A metronome's pendulum needs a fixed mass at its lower end. It is made as two equal halves, one on each face of the rod; you are designing the half. Together they should weigh about 32 g, centred 32.5 mm below the pivot.

The rod there is a steel strip 9.2 mm wide and 0.8 mm thick, with a slot 3.2 mm wide that allows 1 mm of adjustment up and down. An M3 x 10 pan-head screw (head 5.6 mm across, 2.4 mm high) and an M3 nut (5.5 mm across flats, 2.4 mm high) clamp the pair through it. The halves must not twist on the rod, and one tool should hold the screw while the other side looks after itself.

The pendulum swings up to 63° each way. Keep within 45 mm of the pivot and 8 mm of the rod's mid-plane. Indoors. We need 100,000 halves a year.

Sixteen grams in a small space suggests zinc, and at 100,000 a year die casting gives the shape with no machining.

The outline is a slot shape, 28.5 x 18 mm, laid across the rod, and 5.9 mm thick. Its volume is about 2420 mm³, which at 6.7 g/cm³ gives 16.2 g. The farthest point is 42 mm from the pivot, or 43 mm at the end of the adjustment.

A channel 9.4 mm wide and 0.3 mm deep guides the half on the rod, so it slides for adjustment but can't twist. Two channels are shallower than the 0.8 mm strip, which leaves 0.2 mm between the halves; the screw therefore clamps the rod itself.

The outer face has a hexagon pocket, 5.7 mm across flats and 2.6 mm deep. It holds the nut from turning and also takes the round screw head, so both halves come from one cavity shape. The sides have 1.5° of draft, and the outer edge is rounded 0.8 mm.

The model, in CadQuery:

```python
"""Fixed weight."""

import math
import cadquery as cq

ROD_TAIL = 9.2
BOB = (28.5, 18)
BOB_T = 5.9
BOB_GUIDE = 0.3
BOB_POCKET = 2.6
PLAY = 0.1
SCREW_HEAD = 5.6


def make_bob():
    """One half of the fixed weight: a channel guides it on the rod, and a pocket takes the screw's head or the nut.

    Origin: on the screw's axis, 32.5 mm below the pivot, in the half's inner face, which lies 0.1 mm from the rod's mid-plane.
    x runs across the rod, y up the rod and z outward.
    """
    body = (
        cq.Workplane("XY")
        .slot2D(*BOB)
        .extrude(BOB_T, taper=1.5)
        .faces(">Z")
        .edges()
        .fillet(0.8)
    )
    channel = cq.Workplane("XY").box(ROD_TAIL + 2 * PLAY, 2 * BOB[1], 2 * BOB_GUIDE)

    af = SCREW_HEAD + PLAY
    af_top = af + 2 * BOB_POCKET * math.tan(math.radians(2))
    pocket = (
        cq.Workplane("XY", origin=(0, 0, BOB_T - BOB_POCKET))
        .polygon(6, af / math.cos(math.pi / 6))
        .workplane(offset=BOB_POCKET)
        .polygon(6, af_top / math.cos(math.pi / 6))
        .loft()
    )
    bore = (
        cq.Workplane("XZ")
        .polyline([(0, 0), (1.55, 0), (1.75, BOB_T), (0, BOB_T)])
        .close()
        .revolve(360, (0, 0, 0), (0, 1, 0))
    )
    return body.cut(channel).cut(pocket).cut(bore)


result = make_bob()
```
